A small pulse transformer needs a carrier for its two coils, its core and its four solder pins. One coil is at 400 V mains and the other at control potential. The datum is the board's top face, midway between the pin rows, with Y along the core's axis.

- Core: a pair of E halves with its axis 4.8 mm up. The centre leg is 1.85 wide × 4 high. The window is 6.4 wide and 6.1 long, and the underside rests at 2.8.
- Pins: 0.6 diameter, reaching 2.2 up, with heads 0.9 × 0.3 at the top. They stand at (±2.5, −3.5) and (±1.25, 3.5).
- Coils: 40 turns each of 0.19 mm fully insulated wire (FIW 5), in separate sections.
- Wire ends are wrapped on the pins up to 0.55 above the board and must not be crushed.
- Test between coils: 2.5 kV.
- The pins are tinned and soldered after the coils are wound.
- Self-extinguishing, 20,000 a year.

The plastic must keep hold of the pins at soldering heat and fill thin walls, so I mould it in PPS-GF40 round the pins. Pressing them in later could crack the rails.

The bore is 2.05 × 4.2 mm, 0.1 clear all round the leg, and the tube round it has 0.8 mm walls. At 5.9 mm long, the tube has 0.1 play at each end of the window.

Three 0.8 mm flanges, 6 × 8.1, leave two sections of 1.75 mm. Each takes up to nine turns a layer (1.71 mm). Forty turns make five nested layers, 0.85 deep, and the flanges stand 0.3 above them. The middle flange and the coats of both wires part mains from control. The flange alone would not do at 400 V, as the way over its edge is only 0.3 + 0.8 + 0.3 = 1.4 mm, so neither coil may be wound in ordinary enamelled wire.

A rail at each end runs from 0.75 to 2.8 mm up. It carries the core and buries 1.45 mm of each pin, head included. Three feet, 1.2 mm square, hold the rails 0.75 off the board, which leaves room for the wrapped ends. Two slides form the bore.

CAD program (build123d, mm):

```python
"""Bobbin."""

from build123d import *

TAIL = 3.8  # leads end this far under the board's top face
AXIS_Z = 4.8
CORE_H = 4
WINDOW_L = 3.05
LEG_W = 1.85
PLAY = 0.1  # round the core in the bobbin
WALL = 0.8  # thinnest wall that the bobbin's plastic fills
BORE_W, BORE_H = LEG_W + 2 * PLAY, CORE_H + 2 * PLAY
TUBE_W, TUBE_H, TUBE_R = BORE_W + 2 * WALL, BORE_H + 2 * WALL, 0.8
BOBBIN_L = 2 * (WINDOW_L - PLAY)
FLANGE_W, FLANGE_H, FLANGE_R = 6, 8.1, 0.4
FLANGE_PITCH = (BOBBIN_L - WALL) / 2
RAIL_W, RAIL_END = 7, 4.5
RAIL_LOW, RAIL_TOP = AXIS_Z - FLANGE_H / 2, AXIS_Z - CORE_H / 2
FOOT_W, FOOT_DX = 1.2, 5.6
PRIMARY_DX, PIN_DY = 5, 7
SECONDARY_DX = 2.5  # keys the transformer, and keeps its mains pins away from the control parts
PIN_D = 0.6
PIN_L = 6
PIN_HEAD_D, PIN_HEAD_H = 0.9, 0.3  # moulded in, as pressing would crack the rails
ON = (Align.CENTER, Align.CENTER, Align.MIN)
SIDES = (-1, 1)
PRIMARY_LEADS = [(side * PRIMARY_DX / 2, -PIN_DY / 2) for side in SIDES]
SECONDARY_LEADS = [(side * SECONDARY_DX / 2, PIN_DY / 2) for side in SIDES]
BOBBIN_LEADS = PRIMARY_LEADS + SECONDARY_LEADS


def make_pin():
    with BuildPart() as pin:
        Cylinder(PIN_D / 2, PIN_L, align=ON)
        with Locations((0, 0, PIN_L - PIN_HEAD_H)):
            Cylinder(PIN_HEAD_D / 2, PIN_HEAD_H, align=ON)
    return pin.part


pin = make_pin()
with BuildPart() as bobbin:
    with BuildSketch(Plane.XZ), Locations((0, AXIS_Z)):
        RectangleRounded(TUBE_W, TUBE_H, TUBE_R)
    extrude(amount=BOBBIN_L / 2, both=True)
    for y in (-FLANGE_PITCH, 0, FLANGE_PITCH):  # the middle flange and the coats of both wires part mains from control
        with BuildSketch(Plane.XZ.offset(y)), Locations((0, AXIS_Z)):
            RectangleRounded(FLANGE_W, FLANGE_H, FLANGE_R)
        extrude(amount=WALL / 2, both=True)
    rail_l = RAIL_END - BOBBIN_L / 2 + WALL
    with BuildSketch(Plane.XY.offset(RAIL_LOW)), GridLocations(0, 2 * RAIL_END - rail_l, 1, 2):
        Rectangle(RAIL_W, rail_l)  # the rails hold the pins and carry the core
    extrude(amount=RAIL_TOP - RAIL_LOW)
    with BuildSketch(), Locations((0, -PIN_DY / 2), *[(side * FOOT_DX / 2, PIN_DY / 2) for side in SIDES]):
        Rectangle(FOOT_W, FOOT_W)  # the feet keep the wire ends off the board
    extrude(amount=RAIL_LOW)
    with Locations((0, 0, AXIS_Z)):
        Box(BORE_W, 2 * RAIL_END, BORE_H, mode=Mode.SUBTRACT)
    with Locations((0, 0, -TAIL)), Locations(*BOBBIN_LEADS):
        add(pin, mode=Mode.SUBTRACT)

result = bobbin.part
```
